A flight camera 19 mm wide hangs between two cage sides that stand 21.2 mm apart, and a shim inside each side must take up the difference but leave the camera free to tilt; with one shim removed, a 20 mm camera must fit. Self-adhesive film holds each shim to its side. The camera's M2 side screw can use any of three places, measured from the front pivot: the pivot itself, a hole 4 mm behind and 0.5 mm above it, or a curved slot of 5.5 mm radius about that rear hole, running from straight below it through 45° towards the nose. The shim carries only the clamping of that screw, should cover little more than the area round these openings, and is needed 1,000 times a year.

Two shims of 1 mm leave 19.2 mm for the 19 mm camera, and one alone leaves 20.2 mm for the wider type. PET sheet comes in that thickness and carries the light clamping load, so the shim is simply a laser-cut profile. The self-adhesive film goes on the sheet before cutting, and half the shims are cut mirrored, so that the film faces the cage on either side. Film 0.05 mm thick still leaves 19.1 mm between two shims.

It repeats all three screw places, because the pilot may move the camera after the shim is in: two 2.2 mm holes and a curved slot 2.6 mm wide. The narrowest web, between the front hole and the end of the slot, is about 1 mm. That is enough here, since the screw squeezes the sheet flat and does not pull on the web.

The outline follows the openings closely, about 9 by 11 mm, with rounded corners.

CAD program (CadQuery, mm):

```python
"""Camera shim, drawn flat in the frame's coordinates: x runs towards the tail and y up, with the front pivot at (-66.5, 20)."""

import math

import cadquery as cq

M2_CLEAR = 2.2
SHIM_T = 1  # one a side; one is left out for a 20 mm camera
SHIM_OUTLINE = [(-69, 14, 2), (-64.5, 12, 3), (-60, 12.5, 2), (-60, 23, 1.5), (-69, 22.5, 1.5)]
CAMERA_PIVOT = (-66.5, 20)  # here, and anywhere along the slot, the camera tilts from 0 to 45 degrees
CAMERA_REAR_HOLE = (-62.5, 20.5)  # sets the lens further back; the top plate ends the tilt at 30 degrees
CAMERA_SLOT_R, CAMERA_SLOT_ARC = 5.5, 45
CAMERA_SLOT_W = 2.6  # the same as in the cage sides


def outline(corners):
    """A plate through corners (x, y, radius)."""
    plate = cq.Workplane("XY").polyline([c[:2] for c in corners]).close().extrude(SHIM_T)
    for x, y, radius in corners:
        plate = plate.edges(cq.selectors.NearestToPointSelector((x, y, SHIM_T / 2))).fillet(radius)
    return plate


def camera_slot():
    def swing(r, angle):
        a = math.radians(-90 - angle)
        return (CAMERA_REAR_HOLE[0] + r * math.cos(a), CAMERA_REAR_HOLE[1] + r * math.sin(a))

    outer = CAMERA_SLOT_R + CAMERA_SLOT_W / 2
    inner = CAMERA_SLOT_R - CAMERA_SLOT_W / 2
    return (
        cq.Workplane("XY")
        .moveTo(*swing(outer, 0))
        .threePointArc(swing(outer, CAMERA_SLOT_ARC / 2), swing(outer, CAMERA_SLOT_ARC))
        .tangentArcPoint(swing(inner, CAMERA_SLOT_ARC), relative=False)
        .threePointArc(swing(inner, CAMERA_SLOT_ARC / 2), swing(inner, 0))
        .tangentArcPoint(swing(outer, 0), relative=False)
        .close()
        .extrude(SHIM_T)
    )


shim = (
    outline(SHIM_OUTLINE)
    .cut(camera_slot())
    .faces(">Z")
    .workplane(origin=(0, 0, 0))
    .pushPoints([CAMERA_PIVOT, CAMERA_REAR_HOLE])
    .hole(M2_CLEAR)
)

result = shim
```
